- Holds two belt pulleys apart and guides the belt between them. Three pieces, end to end, fill 18,000 mm; the door passes 7 m.
- Heights are from the pulley axis, widths from the middle.
- Belt, 50 wide: the upper run lies 40.4 to 46.3 above, the return run 40.4 to 46.3 below.
- Glides 71.4 wide slide astride the upper run and rise above it, soles at 34.3 above. Plates on the belt reach down to 35.3.
- Sleepers support it at 53 below. Clamps 50 long hook 4 mm into each side at 30.1 below, pressing down with up to 30 kN each.
- Pulley housings: four M8 screws, 18 to each side, 28 above and below.
- Splice bars 16 x 6 lie in both sides, centred 18 above and 26 below. Slot-8 T-nuts for switches go in at the lower height.
- Load: 22.2 kN of compression at rest, from 11.1 kN in each run of the belt. The drive's peak pull adds up to 11.1 kN near a pulley: 33.3 kN.
- Indoors; 90 a year.

Everything here runs lengthwise, so one extruded section does it all. Ninety lengths are 540 m a year, enough to justify a die. The section is 80 x 98 mm in 6063-T6. It has about 1,700 mm² of metal, and 33.3 kN gives 20 MPa.

On top is an open channel 72 wide, which leaves the glides 0.3 mm a side. The return run has its own passage, with ribs 54 apart that keep the belt in line. Its roof clears the belt's teeth by 3.4 mm.

Each side has two T-slots, 8.2 wide at the mouth and 16.2 inside, so the splice bars fit closely and align the lengths. The wall under the lower slot's lip is 4.5 thick, since the clamps press there: 30,000 / (4.5 x 50) = 133 MPa. Four screw ports are part of the section and need only tapping, 24 deep at each end. Pieces are 6,000 long and pass the door.

The part in build123d (millimetres):

```python
"""Beam, drawn on end: x across from the middle, y up from the pulley axis, z along its length. Heights named Z lie along y."""

from functools import cache
from build123d import *

TAP_DRILL = {3: 2.5, 4: 3.3, 5: 4.2, 6: 5, 8: 6.8, 10: 8.5, 12: 10.2, 20: 17.5}
BEAM_W, BEAM_H, BEAM_L, BEAM_WALL, BEAM_BASE = 80, 98, 6000, 2, 2.5
BEAM_BOTTOM = -53
BEAM_TOP = BEAM_BOTTOM + BEAM_H
CHANNEL_W, CHANNEL_FLOOR = 72, 34.2
PASSAGE_W, PASSAGE_ROOF, PASSAGE_RIB = 54, -37, 6
SLOT_Z, SLOT_OPEN, SLOT_LIP, SLOT_DEEP, SLOT_W = (-26, 18), 8.2, 4.5, 12.2, 16.2  # T-slot 8
PORT_X, PORT_Z, PORT_BOSS, PORT_SLIT, PORT_DEPTH = 18, 28, 6.5, 3.2, 24  # screw ports for M8
PORTS = [(x, z) for x in (-PORT_X, PORT_X) for z in (-PORT_Z, PORT_Z)]
DOWN = (Align.CENTER, Align.CENTER, Align.MAX)


def facing(normal, points):
    """Places whose z points along the normal."""
    return [Location(Plane(p, z_dir=normal)) for p in points]


def on_top(points, z):
    return facing((0, 0, 1), [(x, y, z) for x, y in points])


def beneath(points, z):
    return facing((0, 0, -1), [(x, y, z) for x, y in points])


def holes(places, d, depth):
    with Locations(*places):
        Cylinder(d / 2, depth, align=DOWN, mode=Mode.SUBTRACT)


@cache
def beam_section():
    side, wall = BEAM_W / 2, BEAM_WALL
    with BuildSketch() as section:
        with Locations((0, BEAM_BOTTOM)):
            Rectangle(BEAM_W, BEAM_H, align=(Align.CENTER, Align.MIN))
        for width, low, high in ((CHANNEL_W, CHANNEL_FLOOR, BEAM_TOP), (BEAM_W - 2 * wall, PASSAGE_ROOF + wall, CHANNEL_FLOOR - wall), (BEAM_W - 2 * wall, BEAM_BOTTOM + BEAM_BASE, PASSAGE_ROOF)):
            with Locations((0, low)):  # the working strand's channel, the core, the return passage
                Rectangle(width, high - low, align=(Align.CENTER, Align.MIN), mode=Mode.SUBTRACT)
        for way in (-1, 1):
            with Locations((way * (PASSAGE_W + wall) / 2, BEAM_BOTTOM + BEAM_BASE)):  # ribs keep the return strand in line
                Rectangle(wall, PASSAGE_RIB, align=(Align.CENTER, Align.MIN))
            with Locations((way * (side - SLOT_LIP / 2), BEAM_BOTTOM)):  # the whole lip stands on this wall, which bears the clamps
                Rectangle(SLOT_LIP, SLOT_Z[0] - BEAM_BOTTOM, align=(Align.CENTER, Align.MIN))
            for z in SLOT_Z:
                with Locations((way * (side - (SLOT_DEEP + wall) / 2), z)):
                    Rectangle(SLOT_DEEP + wall, SLOT_W + 2 * wall)
                with Locations((way * (side - (SLOT_DEEP + SLOT_LIP) / 2), z)):
                    Rectangle(SLOT_DEEP - SLOT_LIP, SLOT_W, mode=Mode.SUBTRACT)
                with Locations((way * side, z)):
                    Rectangle(2 * SLOT_LIP, SLOT_OPEN, mode=Mode.SUBTRACT)
        for x, z in PORTS:  # screw ports, open toward the middle
            web = CHANNEL_FLOOR if z > 0 else PASSAGE_ROOF
            with Locations((x, (z + web) / 2)):
                Rectangle(2 * PORT_BOSS, abs(web - z))
            with Locations((x, z)):
                SlotOverall(2 * PORT_BOSS, 2 * PORT_BOSS - 1)
                Circle(TAP_DRILL[8] / 2, mode=Mode.SUBTRACT)
                Rectangle(PORT_SLIT, 2 * PORT_BOSS, align=(Align.CENTER, Align.MAX if z > 0 else Align.MIN), mode=Mode.SUBTRACT)
    return section.sketch


with BuildPart() as beam:
    extrude(beam_section(), BEAM_L, dir=(0, 0, 1))
    holes(beneath(PORTS, 0) + on_top(PORTS, BEAM_L), 8, PORT_DEPTH)

result = beam.part
```
